This housing encloses the worm drive that turns a robot arm's base. Heights are from the arm's foot, distances from its upright axis.

- Below: a fixed 70 mm tower, top at 44, with four M4 threads (at 45°) and two 6 mm dowels (left and right), all on a 59 mm circle. A cover surrounds it up to 38.
- Inside: a worm wheel, 80 mm across, from 65 to 79, on a 31 mm shaft that rises out of the tower.
- Above: the turning neck, 80 mm, with an O-ring at 87 that needs an 81 mm bore.
- Worm: 28 mm across, lying crosswise at 72, 50.07 behind the axis. Bearings: 32 × 9 from 70 to 61 right, 26 × 8 from 38 to 46 left. The motor's 46 mm square bracket meets you at 70 right, with M3 screws at ±17, and holds the right bearing in.
- A 20° wide arm under the wheel, 60.2 to 65 high and 39.5 long, on a 56 mm hub with screw heads down to 55.2, must stop at ±140° from ahead.
- A 4 mm sensor points inward at right, tip at 32, height 57.2.

Peak torque is 30 N m. Keep dust out. One a year.

A cup for the wheel and a crossing tube for the worm make a shape that is slow to mill and easy to sinter. For one a year I print it in PA12, then bore what must be true: the bearing seats in line, the 70 mm register and the 81 mm seal bore. With all of these in one piece, no joint can slip and shift the 50.07 mm gear distance.

The cup is 91 mm outside, so its wall is 5 mm. A 7 mm floor takes the M4 screws; the dowels carry the torque, 30 / 0.059 = 510 N each, or 12 MPa on the nylon.

The worm's thrust is 30 / 0.0375 = 800 N. The left bearing leans on a shoulder around a 20 mm hole. Only its outer ring bears there, from about 22.6 to 25.4 mm across: 800 / 106 mm² = 7.6 MPa. That end is closed against dust. Thrust the other way goes through the right bearing into the motor's bracket: 200 N on each M3 insert, or 3 MPa of shear in the nylon round it.

A block at the rear, 60° wide, stops the arm at both ends of its travel, at about 21 MPa. The motor's flange is 10 mm thick for M3 inserts. The sensor's hole is reamed.

CAD program (OpenSCAD, mm):

```openscad
// Worm housing.

$fn = 192;
eps = 0.01;

M4_CLEAR = 4.5;  // ISO 273
M3_INSERT = 5;  // heat-set inserts: length; the hole is d + 1
B6000_D = 26;
B6000_WIDE = 8;
B6002_D = 32;
B6002_WIDE = 9;
PLAY = 0.3;  // on the diameter, where a print slides over another piece
BOND = 0.03;  // on the diameter of a seat bored in a print; round a bearing, retaining compound takes it up
LEAD_IN = 0.5;

HOME_D = 4;
HOME_LONG = 20;

TOWER_D = 70;
TOWER_HIGH = 44;
TOWER_TOP_PCD = 59;
TOWER_DOWEL_D = 6;
PEDESTAL_HIGH = 38;

WORM_MODULE = 1.5;
WORM_TEETH = 50;
WORM_PITCH_D = 25;
WORM_Z = 72;
WORM_SHAFT = 18;
WORM_NEAR = -70;
WORM_FAR = 38;
WORM_HELIX = asin(WORM_MODULE / WORM_PITCH_D);
WORM_LEAD = PI * WORM_MODULE / cos(WORM_HELIX);
WORM_WHEEL_D = WORM_TEETH * WORM_LEAD / PI;
WORM_Y = (WORM_WHEEL_D + WORM_PITCH_D) / 2;
WORM_WHEEL_WIDE = 14;

CASE_D = 91;
CASE_TOP = 91;
CASE_FLOOR = 7;
CASE_FLOOR_BORE = 42;
CASE_ROOM = 81;
CASE_TUBE = 38;
CASE_TUBE_BORE = 30;
CASE_WEB = 5;
CASE_END = 51;
CASE_FLANGE = 46;
CASE_FLANGE_THICK = 10;
CASE_SCREWS = 17;
CASE_CORNER = 8;

STOP_TRAVEL = 140;
STOP_THICK = 4.76;
STOP_HALF_ANGLE = 10;
STOP_INNER = 30;
STOP_SWITCH_TIP = 32;
RING_EDGE = 2;

WORM_WHEEL_Z = WORM_Z - WORM_WHEEL_WIDE / 2;
STOP_Z = WORM_WHEEL_Z - STOP_THICK;
SWITCH_Z = STOP_Z - 1 - HOME_D / 2;

floor_z = TOWER_HIGH + CASE_FLOOR;
far = WORM_FAR + B6000_WIDE;

// A cylinder about z, between two heights
module barrel(d, from, to) {
    translate([0, 0, from]) cylinder(d = d, h = to - from);
}

// A cylinder along x, between two coordinates
module barrel_x(d, from, to, y = WORM_Y, z = WORM_Z) {
    translate([from, y, z]) rotate([0, 90, 0]) cylinder(d = d, h = to - from);
}

// A profile of [diameter, z] turned about z
module revolved(profile) {
    rotate_extrude() polygon([for (p = profile) [p[0] / 2, p[1]]]);
}

module body() {
    revolved([
        [0, PEDESTAL_HIGH + PLAY],
        [CASE_D, PEDESTAL_HIGH + PLAY],
        [CASE_D, CASE_TOP - RING_EDGE],
        [CASE_D - 2 * RING_EDGE, CASE_TOP],
        [0, CASE_TOP]
    ]);
    barrel_x(CASE_TUBE, WORM_NEAR, CASE_END);

    web_half = CASE_TUBE / 2 - RING_EDGE - 1;
    translate([WORM_NEAR, WORM_Y - CASE_TUBE / 2 - CASE_WEB, WORM_Z - web_half])
        cube([CASE_END - RING_EDGE - WORM_NEAR, CASE_TUBE / 2 + CASE_WEB, 2 * web_half]);

    translate([WORM_NEAR, WORM_Y, WORM_Z])
        rotate([90, 0, 90])
            linear_extrude(CASE_FLANGE_THICK)
                offset(r = CASE_CORNER)
                    square(CASE_FLANGE - 2 * CASE_CORNER, center = true);
}

module room() {
    barrel(TOWER_D + BOND, PEDESTAL_HIGH, TOWER_HIGH);
    barrel(CASE_FLOOR_BORE, TOWER_HIGH - eps, floor_z + eps);
    revolved([
        [0, floor_z],
        [CASE_ROOM, floor_z],
        [CASE_ROOM, CASE_TOP - 1],
        [CASE_ROOM + 2 * LEAD_IN, CASE_TOP],
        [CASE_ROOM + 2 * LEAD_IN, CASE_TOP + eps],
        [0, CASE_TOP + eps]
    ]);
}

// The block that ends the stop arm's swing both ways
module stop_block() {
    half = 180 - STOP_TRAVEL - STOP_HALF_ANGLE;
    rotate([0, 0, 90 - half])
        rotate_extrude(angle = 2 * half)
            translate([STOP_INNER, floor_z - eps])
                square([CASE_ROOM / 2 + 1 - STOP_INNER, WORM_WHEEL_Z - LEAD_IN - floor_z + eps]);
}

module worm_bores() {
    barrel_x(B6002_D + BOND, WORM_NEAR - eps, WORM_NEAR + B6002_WIDE);
    barrel_x(CASE_TUBE_BORE, WORM_NEAR - eps, WORM_FAR);
    barrel_x(B6000_D + BOND, WORM_FAR - eps, far);
    barrel_x(WORM_SHAFT + 2, far - eps, far + RING_EDGE);
}

module floor_holes() {
    for (a = [45 : 90 : 315])
        rotate([0, 0, a]) translate([TOWER_TOP_PCD / 2, 0, 0])
            barrel(M4_CLEAR, TOWER_HIGH - eps, floor_z + eps);
    for (a = [0, 180])
        rotate([0, 0, a]) translate([TOWER_TOP_PCD / 2, 0, 0])
            barrel(TOWER_DOWEL_D + BOND, TOWER_HIGH - eps, floor_z + eps);
}

// The reamed seat of a Hall switch
module switch_hole() {
    barrel_x(HOME_D + BOND, -STOP_SWITCH_TIP - HOME_LONG, -STOP_SWITCH_TIP, 0, SWITCH_Z);
}

module insert_holes() {
    for (i = [1, -1], j = [1, -1])
        barrel_x(3 + 1, WORM_NEAR - eps, WORM_NEAR + M3_INSERT + 1.5,
                 WORM_Y + i * CASE_SCREWS, WORM_Z + j * CASE_SCREWS);
}

difference() {
    union() {
        difference() {
            body();
            room();
        }
        stop_block();
    }
    worm_bores();
    floor_holes();
    switch_hole();
    insert_holes();
}
```
